A solar toy's motor drives a slow cam through four gear stages. Three identical wheels make up the middle of the train, so they can't be mixed up in assembly: 300,000 a year.

- Each stage reduces 4:1 on 8 mm centres, with module 0.4 and 20 degree teeth.
- The first wheel is driven by the motor's 8-tooth pinion: tip radius 2.19, teeth 0.82 thick on the pitch circle.
- The last one drives the cam's 32-tooth wheel: tip radius 6.62, teeth 0.33 thick, 1.5 wide.
- In between, the wheels drive each other. Each next wheel stands 2 mm further left.
- Each turns loose on a fixed 1.5 mm steel shaft, between thrust faces 4.15 mm apart. The right-hand face is 4.3 across.
- Speeds reach about 1,900 rpm; the last pinion's teeth carry up to 3 N.
- It runs dry, and the motor has little torque to spare.

The wheel must mesh with its own kind, so its two gears copy the neighbours: 32 slim teeth that suit the motor's pinion, and 8 thick ones that suit the cam's wheel. Together they leave 0.11 mm of backlash, which keeps a weak motor from binding.

It is injection moulded in nylon 6, which fills such fine teeth and runs dry on steel. The large gear is 1.5 mm thick and the pinion extends the total to 3.85, so the next wheel, 2 mm to the left, meshes at full width with 0.5 mm between the discs. That leaves 0.15 mm of end play each side.

At the pinion's foot a tooth is about 0.75 thick; 3 N at its tip gives 2.4/0.14 = 17 MPa.

The bore is 1.58 mm, free on the shaft, with a chamfered mouth. The gate sits in a dimple 0.5 deep, outside the 4.3 mm thrust face, so its stub can't rub.

CAD program (CadQuery, mm):

```python
"""Compound wheel. Its back, the right-hand face, lies on z = 0, and z points left."""

import math
import cadquery as cq


def polar(centre, radius, angle):
    return (centre[0] + radius * math.cos(math.radians(angle)), centre[1] + radius * math.sin(math.radians(angle)))


LEAD_IN = 0.3
MODULE, PINION_TEETH, WHEEL_TEETH, PRESSURE_ANGLE = 0.4, 8, 32, 20
PINION_TOOTH, PINION_TIP_R, PINION_FOOT_R, PINION_ROOT_R = 0.82, 2.19, 1.38, 1.25  # thickness on the pitch circle, and radii; the root's round starts at the foot
BACKLASH, WHEEL_R, WHEEL_FOOT_R, WHEEL_ROOT_R = 0.11, 6.62, 5.95, 5.65
WHEEL_TOOTH = math.pi * MODULE - PINION_TOOTH - BACKLASH
STAGE_STEP = 2  # each wheel lies so much further left
WHEEL_T = 1.5
GATE_AT, DIMPLE_D, DIMPLE_DEPTH = (0, -3.6), 2, 0.5  # the gate's pip is sunk in the web, outside the right-hand thrust face
END_PLAY = 0.15  # at each end of what turns
COMPOUND_L = 2 * STAGE_STEP - END_PLAY
WHEEL_BORE = 1.58


def gear_outline(teeth):
    """Involute teeth of a pinion or a wheel, one of them on +x. Below the base circle the flanks are radial."""
    thickness, tip_r, foot_r, root_r = (PINION_TOOTH, PINION_TIP_R, PINION_FOOT_R, PINION_ROOT_R) if teeth == PINION_TEETH else (WHEEL_TOOTH, WHEEL_R, WHEEL_FOOT_R, WHEEL_ROOT_R)
    pitch_r, pressure = MODULE * teeth / 2, math.radians(PRESSURE_ANGLE)
    base_r = pitch_r * math.cos(pressure)
    radii = [math.hypot(base_r, share * math.sqrt(tip_r**2 - base_r**2)) for share in (0, 0.3, 0.5, 0.7, 0.85, 1)]

    def flank(k, way, r):
        roll = math.acos(min(base_r / r, 1))
        return polar((0, 0), r, 360 * k / teeth + way * math.degrees(thickness / (2 * pitch_r) + math.tan(pressure) - pressure - math.tan(roll) + roll))

    outline = cq.Workplane("XY").moveTo(*flank(0, -1, foot_r))
    for k in range(teeth):
        outline = (
            outline.lineTo(*flank(k, -1, base_r))
            .spline([flank(k, -1, r) for r in radii[1:]], includeCurrent=True)
            .lineTo(*flank(k, 1, tip_r))
            .spline([flank(k, 1, r) for r in radii[-2::-1]], includeCurrent=True)
            .lineTo(*flank(k, 1, foot_r))
            .threePointArc(polar((0, 0), root_r, 360 * (k + 0.5) / teeth), flank(k + 1, -1, foot_r))
        )
    return outline.close()


def wheel_blank():
    """The toothed disc, with the gate's dimple in its back."""
    dimple = cq.Solid.makeCone(DIMPLE_D / 2, DIMPLE_D / 2 - DIMPLE_DEPTH / 2, DIMPLE_DEPTH, pnt=cq.Vector(*GATE_AT))
    return gear_outline(WHEEL_TEETH).extrude(WHEEL_T).cut(cq.Workplane(obj=dimple))


pinion = gear_outline(PINION_TEETH).extrude(COMPOUND_L - WHEEL_T).translate((0, 0, WHEEL_T))

result = (
    wheel_blank()
    .union(pinion)
    .cut(cq.Workplane("XY").circle(WHEEL_BORE / 2).extrude(COMPOUND_L))
    .faces("<Z")
    .edges(cq.selectors.NearestToPointSelector((0, 0, 0)))
    .chamfer(LEAD_IN)
)
```
